- Supports the upper end of a fixed steel gear pin in the moulded plastic roof of a servo, and gives the gear on that pin something to run against.
- Datum: the thrust plane at the gear's upper end, z = 0, z up into the roof.
- The pin is 1.99 mm and ends at z = 1.7. It must slip in when the roof is closed by hand.
- The roof has a boss 6.2 mm across with its face at z = 0.3. A blind hole in it may go no deeper than z = 1.85.
- Side load at the pin's end: about 220 N at stall.
- The gear's end is up to 5.3 mm across, greased, and turns in both directions.
- Two per servo, so 6,000 a year.

Once the lead-ins are taken off, only about 0.9 mm of length bears. Pressed straight into plastic, the pin would put 220 N on 2 × 0.9 mm, or 122 MPa. A brass sleeve 4 mm across halves that to 61 MPa, and still leaves 1.1 mm of plastic around it.

Brass also runs well against a greased gear. A flange of 5 × 0.3 mm fills the space between the boss and the thrust plane, so the gear never rubs on plastic and the sleeve can't be pushed deeper.

The bore is 2.02 mm, 0.03 mm over the pin, and chamfered by 0.15 mm at both ends to help find the pin when the roof closes. The sleeve is 1.8 mm long, just short of the hole's floor, with a 0.3 mm taper in diameter at its leading end. It is a plain lathe job: turned, knurled on the barrel for grip and reamed in one holding, then parted off, and the cut end faced and its bore chamfered in a second. The barrel is drawn as turned, at 4 mm. The knurl raises it to about 4.15 mm, and the hole in the boss is moulded at 3.96 mm.

CAD program (build123d, mm):

```python
"""Pin sleeve."""

from build123d import *

LEAD_IN = 0.3
TOOTH_CHAMFER = 0.1
PIN_SLIP_D = 2.02
SLEEVE_D = 4
SLEEVE_L = 1.8
SLEEVE_FLANGE_D = 5
SLEEVE_FLANGE_T = 0.3


def half_section(*points):
    """A turned piece's section, from (diameter, height) points."""
    with BuildSketch(Plane.XZ) as section:
        Polygon(*[(d / 2, z) for d, z in points], align=None)
    return section.sketch


def bore_profile(d, height, edge=TOOTH_CHAMFER):
    return [(d + 2 * edge, height), (d, height - edge), (d, edge), (d + 2 * edge, 0)]


SLEEVE_PROFILE = [(SLEEVE_FLANGE_D, 0), (SLEEVE_FLANGE_D, SLEEVE_FLANGE_T), (SLEEVE_D, SLEEVE_FLANGE_T), (SLEEVE_D, SLEEVE_L - LEAD_IN), (SLEEVE_D - LEAD_IN, SLEEVE_L)]

with BuildPart() as sleeve:
    revolve(half_section(*SLEEVE_PROFILE, *bore_profile(PIN_SLIP_D, SLEEVE_L, LEAD_IN / 2)), Axis.Z)

result = sleeve.part
```
